Cover the front of a reception robot's chest; 100 sets a year, glossy white, wiped daily. Heights are from the floor. The outer surface continues its neighbours: half width and depth are 113 and 99 mm at 990, 132 and 103 at 1,070, and 153 and 96 at 1,150. It meets a rear cover in the plane of the shoulder axis and a collar at 1,196.4. Below, a trim band's upper edge rises from 952 in the middle to about 990 at the sides. The inner end of each shoulder ring is rounded outward to a 159 mm radius about a fore-and-aft line 304 mm out at 1,150. A 40 mm square screen arm comes out at 1,077, and the screen's housing hides the chest from 985 to 1,175 and about 110 mm to each side. Blocks inside at 1,090 tie it to the frame. It carries only a hand's push.

A large, smooth, lightly loaded shell at 100 a year suits thermoforming: one plug, ABS sheet of about 5 mm that draws down to the 3 mm wall, then trimming and paint. An injection mould of this size would not pay.

The shell must come off its plug, so it parts at its widest line and the sides have 2.5 degrees of draft there. It stops 0.4 mm short of the parting plane, which makes a 0.8 mm joint with the rear cover. The top edge at 1,195.6 leaves the same gap to the collar, and the lower edge stands 0.4 mm off the trim in the middle. Toward the sides its cut slants through the wall: the gap stays 0.4 mm at the inner face but opens to about 3.5 mm at the outer one.

The shoulder cut-outs have a 160 mm radius on the given centres, so the rings are cleared by 1 mm. One window, 160 x 120 mm with 16 mm corners at 1,080, passes the screen arm and leaves room for hands and cables. It stays wholly behind the screen's housing.

Apart from the parting edge, these outlines are cut straight from the front. For the lower edge that must change, as the open joint shows and catches dirt: trimmed square to the wall, the edge keeps 0.4 mm to the trim at both faces. There are no screw holes: the inner blocks are bonded on, so the face stays clean.

The part in CadQuery (millimetres):

```python
"""Chest front."""

from math import cos, hypot, pi, radians, sin, sqrt, tan
import cadquery as cq

WALL = 3
SEAM = 0.4
DRAFT = 2.5
FIGURE = (
    (120, 0, 245, 245, 245, 2), (160, 0, 232, 232, 232, 2), (213, 0, 208, 208, 208, 2), (275, 0, 180, 180, 180, 2),
    (336, 0, 151, 151, 151, 2), (397, 0, 122, 122, 122, 2), (458, 0, 99, 99, 99, 2), (500, 0, 92, 92, 92, 2),
    (540, 0, 90, 90, 90, 2), (580, 0, 94, 91, 91, 2), (642, 0, 105, 96, 96, 2), (703, 0, 118, 102, 102, 2),
    (764, 0, 128, 107, 107, 2), (820, 0, 134, 109, 109, 2), (866, 0, 126, 104, 104, 2), (912, 0, 113, 97, 97, 2),
    (950, 0, 111, 96, 96, 2), (990, 0, 113, 99, 99, 2), (1030, 0, 121, 102, 102, 2.1), (1070, 0, 132, 103, 103, 2.3),
    (1110, 0, 145, 100, 100, 2.4), (1150, 0, 153, 96, 91, 2.5), (1180, 0, 149, 92, 78, 2.6), (1200, 0, 130, 89, 65, 2.8),
    (1224, 0, 98, 84, 50, 3.2),
)
CHEST_LINE = ((0, 945), (50, 949), (83, 960), (105, 976), (120, 990), (160, 1008), (280, 1012))
TRIM_WIDTH = 14
CHEST_TOP = 1196
CHEST_WINDOW, CHEST_WINDOW_Z = (160, 120, 16), 1080  # behind the screen cover
SHOULDER_NOTCH_X, SHOULDER_NOTCH_R = 304, 160  # under the shoulder cups
SHOULDER_Z = 1150


def along(rows, z):
    """The row at height z, on curves that never overshoot. Radii run by their squares, so that ends close round."""
    value = lambda i, j: rows[i][j] ** (2 if 2 <= j <= 4 else 1)
    rate = lambda i, j: (value(i + 1, j) - value(i, j)) / (rows[i + 1][0] - rows[i][0])

    def slope(i, j):
        p, q = rate(max(i - 1, 0), j), rate(min(i, len(rows) - 2), j)
        return 2 * p * q / (p + q) if p * q > 0 else 0

    k = min(max(sum(r[0] <= z for r in rows) - 1, 0), len(rows) - 2)
    h = rows[k + 1][0] - rows[k][0]
    t = (z - rows[k][0]) / h
    x, *squares, n = ((1 + 2 * t) * (1 - t) ** 2 * value(k, j) + t * (1 - t) ** 2 * h * slope(k, j)
                      + t * t * (3 - 2 * t) * value(k + 1, j) + t * t * (t - 1) * h * slope(k + 1, j) for j in range(1, 6))
    return (x, *(sqrt(max(s, 0)) for s in squares), n)


def row(rows, z, wall):
    """Half width, front depth and exponent of the surface that lies wall under the skin."""
    near = [(along(rows, z + wall * cos(k * pi / 30)), wall * sin(k * pi / 30)) for k in range(31 if wall else 1)]
    half, front = (min(r[j] - d for r, d in near) for j in (1, 2))
    return half, front, along(rows, z + wall / 2)[4]


def outline(rows, z, wall=0, past=0):
    """The front half of the section at height z, which may run on past the parting."""
    half, deep, n = row(rows, z, wall)
    lean = deep * tan(radians(DRAFT))

    def skin_point(turn):
        """The point turn degrees round from +X over the front."""
        c, s = cos(radians(turn)), sin(radians(turn))
        full = (abs(c) ** n + abs(s) ** n) ** (-1 / n)
        return cq.Vector((half - lean * s) * c * full, -deep * s * full, z)

    points = [skin_point(15 * k) for k in range(13)]
    ways = [(skin_point(a + 0.1) - skin_point(a)) * 150 for a in (0, 179.9)]
    curve = cq.Edge.makeSpline(points, tangents=ways, parameters=list(range(13)), scale=False)
    on = [points[-1] + cq.Vector(-past / 20, past, 0), points[0] + cq.Vector(past / 20, past, 0)] if past else []
    corners = [points[-1], *on, points[0]]
    return cq.Wire.assembleEdges([curve] + [cq.Edge.makeLine(a, b) for a, b in zip(corners, corners[1:])])


def skin(rows, low, high, wall=0, past=0):
    """The solid between two heights, lofted through sections at even steps along its flank."""
    heights = [low + (high - low) * k / 600 for k in range(601)]
    flank = [(z, along(rows, z)[1]) for z in heights]
    run = [0]
    for a, b in zip(flank, flank[1:]):
        run.append(run[-1] + hypot(b[0] - a[0], b[1] - a[1]))
    count = min(max(round(run[-1] / 9), 5), 30)
    inner = []
    for k in range(1, count):
        s = run[-1] * k / count
        i = sum(r <= s for r in run) - 1
        inner.append(heights[i] + (heights[i + 1] - heights[i]) * (s - run[i]) / (run[i + 1] - run[i]))
    return cq.Workplane(obj=cq.Solid.makeLoft([outline(rows, z, wall, past) for z in (low, *inner, high)]))


TRIM_GAP = TRIM_WIDTH / 2 + SEAM


def front_view():
    return cq.Workplane("XZ", origin=(0, -SEAM, 0))


def shell_outline():
    """The shell between its seams, with its openings, as seen from the front."""
    seam = [(-x, z + TRIM_GAP) for x, z in CHEST_LINE[:0:-1]] + [(x, z + TRIM_GAP) for x, z in CHEST_LINE]
    top = CHEST_TOP - SEAM
    band = (
        front_view()
        .spline(seam)
        .lineTo(seam[-1][0], top)
        .lineTo(seam[0][0], top)
        .close()
        .extrude(300)
    )
    notches = (
        front_view()
        .pushPoints([(SHOULDER_NOTCH_X, SHOULDER_Z), (-SHOULDER_NOTCH_X, SHOULDER_Z)])
        .circle(SHOULDER_NOTCH_R)
        .extrude(300)
    )
    width, height, radius = CHEST_WINDOW
    window = (
        front_view()
        .center(0, CHEST_WINDOW_Z)
        .rect(width, height)
        .extrude(300)
        .edges("|Y")
        .fillet(radius)
    )
    return band.cut(notches).cut(window)


low, high = 940, 1208

result = (
    skin(FIGURE, low, high)
    .cut(skin(FIGURE, low - 1, high + 1, WALL, 1))
    .intersect(shell_outline())
)
```
